The heavy glass pane that seals a vacuum oven floats in its door. It hangs between two pivots, and a carrier on its top and bottom edges links glass and pivot.

Datum: centre of the pane; x across, z up, y square to the glass (mm).

- Glass: 566 × 626 × 19, 16.8 kg. A soft lining of 1.5, glued to both, lies between glass and carrier along the edge and both faces; at the glass's two ends the 1.5 is air.
- A pivot with a 14 wide collar is fixed at x = 0. Its bearing block begins at z = ±320, and collar and washers take 4 of that.
- A gasket stands before the glass out to z = ±293; keep clear of it.
- The door's inner sheet comes as close as 18 behind the pane's middle plane.
- Each pivot pushes with 220 N square to the glass; the lower one also carries the weight.
- Hot side of the door, visible, wiped with alcohol.
- 600 a year.

A hole for a pivot would weaken the glass, so it is gripped along its whole edge. The carrier is a long trough, folded from 1.52 mm sheet of 304, which stays bright in heat and takes the pivot's weld.

Inside it is 22 mm wide and 569 mm long: the glass plus 1.5 mm on every side. The flanges are 20 mm high and hold about 17 mm of the glass. They end at z = 296, which leaves 3 mm to the gasket. The trough's outside is 25 mm wide, so it reaches 12.5 mm behind the middle plane and stays 5.5 mm clear of the door's sheet while the pane is parallel to it. A pane pushed at one side turns on its pivots: pressed fully back, it needs only about 1° for the carrier's end, 286 mm out, to touch the sheet.

The short end flanges stop the pane from sliding out sideways. All the flanges run on past their bends and close the corners to a 0.2 mm gap. Only a small bend relief stays open at the foot of each corner. So narrow a trough needs a gooseneck punch for its last bend.

The model, in CadQuery:

```python
"""Pane carrier. Its flanges reach past their bends and close the corners.

Drawn as the lower one: z = 0 is the underside of its back, 316 below the pane's centre. The upper one is the same piece turned over.
"""

import cadquery as cq

T = 1.52  # sheet
RELIEF = 0.5  # of a flange's end from the next bend
CORNER_GAP = 0.2  # between two flanges of a closed corner
PANE_W = 566
PANE_T = 19
PAD_T, CARRIER_H = 1.5, 20
CARRIER_L = PANE_W + 2 * (PAD_T + T)
CARRIER_W = PANE_T + 2 * (PAD_T + T)


def channel(width, height, t, plane):
    """The section of a folded U, its back on the plane's first axis; the inside radius is t."""
    return (
        cq.Workplane(plane)
        .moveTo(-width / 2, height)
        .vLineTo(2 * t)
        .tangentArcPoint((2 * t, -2 * t))
        .hLineTo(width / 2 - 2 * t)
        .tangentArcPoint((2 * t, 2 * t))
        .vLineTo(height)
        .hLine(-t)
        .vLineTo(2 * t)
        .tangentArcPoint((-t, -t))
        .hLineTo(-width / 2 + 2 * t)
        .tangentArcPoint((-t, t))
        .vLineTo(height)
        .close()
    )


def tray(length, width, height, t=T):
    """A sheet on z = 0 with four flanges folded up and relieved corners."""
    corner = 2 * t + RELIEF
    ends = channel(length, height, t, "XZ").extrude(width / 2 - corner, both=True)
    sides = channel(width, height, t, "YZ").extrude(length / 2 - corner, both=True)
    return ends.union(sides)


root = 2 * T + RELIEF
above_bends = cq.Workplane("XY", origin=(0, 0, root))

side_tabs = (
    above_bends
    .rarray(CARRIER_L - root, CARRIER_W - T, 2, 2)
    .rect(root, T)
    .extrude(CARRIER_H - root)
)
end_tabs = (
    above_bends
    .rarray(CARRIER_L - T, CARRIER_W - root - T - CORNER_GAP, 2, 2)
    .rect(T, root - T - CORNER_GAP)
    .extrude(CARRIER_H - root)
)

result = tray(CARRIER_L, CARRIER_W, CARRIER_H).union(side_tabs).union(end_tabs)
```
